When a clothes rack is folded, its wire props drop against the legs, and the drying frames drop on top of them. Small stops on the legs hold the props off the tube, in the plane of the pack.

- The leg is 16 mm painted tube. Its wall with paint is at most 1.24 mm thick, and only the face toward the prop can be reached.
- The hole for each stop is 5.8 mm before painting, about 5.66 mm after.
- The prop is 4 mm wire that runs along the leg, its centre 6 mm out from the tube's face. It lands sideways on the stop, and may be sprung a few millimetres further out.
- A frame that is let go strikes with an estimated 105 N on each stop.
- Pushed in by hand; it must not fall out or scrape the wire's paint.
- Eight to a rack: 1,200,000 a year.

With only one side of the wall in reach, the stop has to hold itself from behind, so it is a PA6 peg with a split, barbed stem.

The stem is 6.5 mm thick. It needs a 6.8 mm hole, about 6.66 mm after painting, and the leg's designer is asked to open the 5.8 mm hole to that size. A 1.6 mm slit makes two prongs, whose barbs stand out 0.6 mm each and open 1.35 mm below the surface, just behind the painted wall. The slit runs 9 mm up into the peg, so the prongs are long enough to give. An 8 mm base is shaped as a saddle on the tube, and seats the peg square.

The peg stands 15 mm out, 7 mm past the wire, so a prop that is sprung outward still lands on it. The blow acts 4.8 mm above the peg's root: 105 x 4.8 / 16 mm³ = 32 MPa on the slit section. When the prop is sprung 3 mm further out, the blow acts 7.8 mm above the root, and gives 105 x 7.8 / 16 mm³ = 51 MPa. Polyamide bears about 70 MPa in a blow. A 5.5 mm peg would suit the 5.8 mm hole, but its slit section is only 8.6 mm³: the sprung prop would put 105 x 7.8 / 8.6 mm³ = 95 MPa on it, and could break it. The stem is as thick as the peg, since at the tube's face the blow acts 9 mm up: 105 x 9 / 16 mm³ = 59 MPa, even if the saddle carries nothing. The thicker peg holds the folded prop 0.5 mm further to the side. A 0.5 mm fillet eases the root.

The part in OpenSCAD (millimetres):

```openscad
// Button. The stop of a folded wing. Its base is a saddle on the tube, and its barbs follow the bore.

$fn = 96;
eps = 0.01;

TUBE = 16;
TUBE_WALL = 1;
BUTTON = 6.5;  // thick enough for a prop that is sprung outward
BUTTON_H = 15;
BUTTON_TIP = 1;
BUTTON_BASE = 8;
BUTTON_BASE_H = 1.2;
STEM_L = 4;
BUTTON_ROOT = 0.5;
BARB = 0.6;
BARB_AT = TUBE_WALL + 0.35;  // the barbs open behind the coated wall
BARB_LAND = 0.8;
BARB_LEAD = 35;
SLIT = 1.6;  // the button's barbs spring on two prongs
SLIT_H = 9;

// A round piece from its corners [r, z], with a dome of that height on the first.
module domed(corners, top) {
    r = corners[0][0];
    z = corners[0][1];
    dome_r = (r^2 + top^2) / (2 * top);
    steps = 24;
    dome = [
        for (i = [0 : steps - 1])
            let (a = asin(r / dome_r) * i / steps)
            [dome_r * sin(a), z + top - dome_r * (1 - cos(a))]
    ];
    rotate_extrude() polygon(concat(dome, corners));
}

module button() {
    peg = [[BUTTON / 2, BUTTON_H - BUTTON_TIP]];
    root = [
        for (i = [0 : 24])
            let (a = 180 + 90 * i / 24)
            [BUTTON / 2 + BUTTON_ROOT * (1 + cos(a)),
             BUTTON_BASE_H + BUTTON_ROOT * (1 + sin(a))]
    ];
    // the base ends within the tube's wall
    base = [
        [BUTTON_BASE / 2, BUTTON_BASE_H],
        [BUTTON_BASE / 2, -BARB_AT + eps],
        [0, -BARB_AT + eps]
    ];
    domed(concat(peg, root, base), BUTTON_TIP);
}

// the barbs stand out only the way the prongs give
module barbs() {
    land_z = -BARB_AT - BARB_LAND;
    lead_h = STEM_L - BARB_AT - BARB_LAND;
    hull()
        for (y = [-BARB, BARB])
            translate([0, y, 0]) {
                translate([0, 0, land_z])
                    cylinder(h = -TUBE_WALL - land_z, d = BUTTON);
                translate([0, 0, -STEM_L])
                    cylinder(h = lead_h, r1 = BUTTON / 2 - lead_h * tan(BARB_LEAD), r2 = BUTTON / 2);
            }
}

// room for the tube's wall, round the stem
module wall() {
    difference() {
        translate([0, 0, -TUBE / 2])
            rotate([90, 0, 0])
                linear_extrude(height = 2 * BUTTON_BASE, center = true)
                    difference() {
                        circle(r = TUBE / 2);
                        circle(r = TUBE / 2 - BARB_AT);
                    }
        cylinder(h = TUBE, d = BUTTON, center = true);
    }
}

module slit() {
    hull()
        for (side = [-1, 1])
            translate([0, 0, side * (SLIT_H - SLIT / 2)])
                rotate([0, 90, 0])
                    cylinder(h = 2 * BUTTON_BASE, d = SLIT, center = true);
}

difference() {
    union() {
        button();
        barbs();
    }
    wall();
    slit();
}
```
